The floor of a benchtop light-curing unit, on which everything else is mounted. Datum: midline, front face, underside.
- Unit: 8.5 kg, on four M4 rubber feet of 20 mm diameter. A loaded drawer comes out 175 mm at the front, and the unit must not tip.
- Two drawer slides lie flat at x = ±74, with M4 screws at y = 138 and 234.
- Light chamber: M4 screws from below at x = ±120.5, y = 25 and 195, and at x = 0, y = 221.5.
- Plastic hood: inside 264 mm wide and 317 mm deep at the bottom, leaning in 2°. M4 screws 10 mm up, at y = 68 and 235 on each side and x = ±75 at the rear.
- Front panel, 2 mm thick: M4 screws at x = ±121, 10 mm up.
- Drawer front, 211 mm wide at its foot: its back face must stop at y = 2.
- C14 inlet (cut-out 27.5 x 32) on the left and rocker switch (22.2 x 30.2) on the right, both centred at y = 235, 42 mm up. Each takes a 100 N push.
- Earth leads: two flush M4 studs, pressed into 4 mm holes at x = -72, y = 292 (mains earth) and x = -40, y = 285 (bonding).
- Drawer's cable: two clips on studs of the same kind, at x = 40.5, y = 240 and x = 25.5, y = 68.
- 400 a year.

One sheet of 1.5 mm S235 does all of this. It is laser cut, bent and powder coated, with the earth points left bare.

The edges turn up 18 mm. That stiffens the floor and gives the hood's screws a wall to pull against, with clinch nuts, as the inside can't be reached once the hood is on. The side flanges lean in 2° with the hood.

On each side a 60 mm wide tab rises to 64 mm for inlet or switch. A 100 N push acts 39 mm above the bend: 3,900 / (60 x 1.5² / 6) = 173 MPa, below the steel's 235.

Two front tabs stand at y = 2, from x = 97 outward. They carry the panel's screws, and the drawer front laps them by 8 mm, so they also stop the drawer.

The front feet sit at y = 12, almost at the edge, because every millimetre further back makes tipping easier. The rear pair is at y = 285.

CAD program (OpenSCAD, mm):

```openscad
// Base.

$fn = 96;

WIDTH = 270;
DEPTH = 320;
SHEET = 1.5; // sheet gauges, each bent at a radius of one thickness
PLATE = 2;
CLEAR = 4.5; // M4 clearance holes
CLINCH = 5.4; // holes for M4 self-clinching nuts and standoffs
HOOD_T = 3;
SKIRT_LEAN = 2;
PAD_Y = 235;
PORT_Z = 42;
SCREW_Z = 10;
SIDE_SCREW_Y = 68;
BACK_SCREW_X = 75;
LEG_SCREW_X = 121;
FLANGE_H = 18;
FLANGE_END = 285;
BACK_FLANGE = 100;
FRONT_TAB_X = 97;
TAB_Y = 240; // bears 100 N on plug or switch
TAB_W = 60;
TAB_H = 64;
INLET_CUT = [27.5, 32]; // IEC 60320 C14 inlet
SWITCH_CUT = [22.2, 30.2]; // two-pole rocker
FOOT_X = 102; // the front pair right at the edge, against tipping with the drawer out
FOOT_Y = [12, 285];
MAINS_EARTH_AT = [-72, 292];
BOND_AT = [-40, 285];
BOX_HALF = 114;
BOX_BACK = 215;
BOX_SCREW_OUT = 6.5;
BOX_SCREW_Y = [25, 195];
SLIDE_X = 74;
SLIDE_FRONT = 5;
LANE_X = 51;
LOOP_R = 33;
REAR_CLIP_Y = 240;
LOOP_CLIP_Y = 68;
TRACK_HOLES = [37, 133, 229];
CLIP_REACH = 10.5;
eps = 0.01;

function slope(angle) = tan(angle);

// The unit vector to the left of a direction.
function left(v) = [-v.y, v.x] / norm(v);

// A place on the outside of the hood's left (-1) or right (1) wall, its own y axis pointing up.
module skirt(sign, y, z) {
    translate([sign * (WIDTH / 2 - z * slope(SKIRT_LEAN)), y, z])
        rotate([90 - SKIRT_LEAN, 0, sign * 90])
            children();
}

SIDES = [-1, 1];
FEET = [for (s = SIDES, y = FOOT_Y) [s * FOOT_X, y]];
TRACK_SCREWS = [for (s = SIDES, i = [1, 2]) [s * SLIDE_X, SLIDE_FRONT + TRACK_HOLES[i]]];
BOX_SCREWS = concat(
    [for (s = SIDES, y = BOX_SCREW_Y) [s * (BOX_HALF + BOX_SCREW_OUT), y]],
    [[0, BOX_BACK + BOX_SCREW_OUT]]
);
EARTHS = [MAINS_EARTH_AT, BOND_AT];
CLIPS = [
    [LANE_X - CLIP_REACH, REAR_CLIP_Y],
    [2 * LOOP_R - LANE_X + CLIP_REACH, LOOP_CLIP_Y]
];

// A sheet with one bend. The three points run along its outer face, with the metal on their left.
module folded(points, t, start, end) {
    a = left(points[1] - points[0]);
    b = left(points[2] - points[1]);
    middle = points[1] + (a + b) * (2 * t / (1 + a * b));
    first = atan2(-a.y, -a.x);
    turn = acos(a * b);
    steps = 24;

    function bend(r, range) = [
        for (i = range)
            let (angle = first + turn * i / steps)
                middle + r * [cos(angle), sin(angle)]
    ];

    translate([0, 0, start])
        linear_extrude(height = end - start)
            polygon(concat(
                [points[0]],
                bend(2 * t, [0:steps]),
                [points[2], points[2] + b * t],
                bend(t, [steps:-1:0]),
                [points[0] + a * t]
            ));
}

// Cutters for holes through the floor.
module holes(points, d) {
    for (p = points)
        translate(p)
            cylinder(d = d, h = 12, center = true);
}

module screw_hole() {
    cylinder(d = CLINCH, h = 12, center = true);
}

module port(cut) {
    translate([0, 0, -HOOD_T])
        cube([cut.x, cut.y, 10], center = true);
}

half = WIDTH / 2 - HOOD_T;
back = DEPTH - HOOD_T;
stub = 4;

module flange() {
    translate([PLATE + stub, -eps])
        square([FLANGE_END - PLATE - stub, FLANGE_H + eps]);
}

// carries inlet or switch
module tab() {
    r = 10;
    translate([TAB_Y, 0])
        hull() {
            translate([-TAB_W / 2, -eps])
                square([TAB_W, 1]);
            for (s = SIDES)
                translate([s * (TAB_W / 2 - r), TAB_H - r])
                    circle(r);
        }
}

module side() {
    intersection() {
        rotate([90, 0, 0])
            folded([[0, 0], [half, 0], [half - TAB_H * slope(SKIRT_LEAN), TAB_H]],
                   SHEET, -FLANGE_END, -PLATE - stub);
        rotate([90, 0, 90])
            linear_extrude(height = 2 * WIDTH, center = true) {
                flange();
                tab();
            }
    }
    // stops the drawer
    rotate([90, 0, 90])
        folded([[PLATE, FLANGE_H], [PLATE, 0], [20, 0]], SHEET, FRONT_TAB_X, half - stub);
}

module floor_sheet() {
    r = 24;
    linear_extrude(height = SHEET)
        hull() {
            translate([-(half - stub), PLATE + stub])
                square([2 * (half - stub), 1]);
            for (s = SIDES)
                translate([s * (half - stub - r), back - stub - r])
                    circle(r);
        }
}

module base() {
    difference() {
        union() {
            floor_sheet();
            side();
            mirror([1, 0, 0]) side();
            rotate([90, 0, 90])
                folded([[back - 20, 0], [back, 0], [back - FLANGE_H * slope(SKIRT_LEAN), FLANGE_H]],
                       SHEET, -BACK_FLANGE, BACK_FLANGE);
        }

        // inlet and switch
        skirt(-1, PAD_Y, PORT_Z) port(INLET_CUT);
        skirt(1, PAD_Y, PORT_Z) port(SWITCH_CUT);

        // skirt screws
        for (s = SIDES, y = [SIDE_SCREW_Y, PAD_Y])
            skirt(s, y, SCREW_Z) screw_hole();
        for (s = SIDES)
            translate([s * BACK_SCREW_X, DEPTH - SCREW_Z * slope(SKIRT_LEAN), SCREW_Z])
                rotate([90 - SKIRT_LEAN, 0, 180])
                    screw_hole();

        // leg screws
        for (s = SIDES)
            translate([s * LEG_SCREW_X, 0, SCREW_Z])
                rotate([90, 0, 0])
                    screw_hole();

        holes(concat(FEET, TRACK_SCREWS), CLINCH);
        holes(BOX_SCREWS, CLEAR);
        holes(concat(EARTHS, CLIPS), 4);
    }
}

base();
```
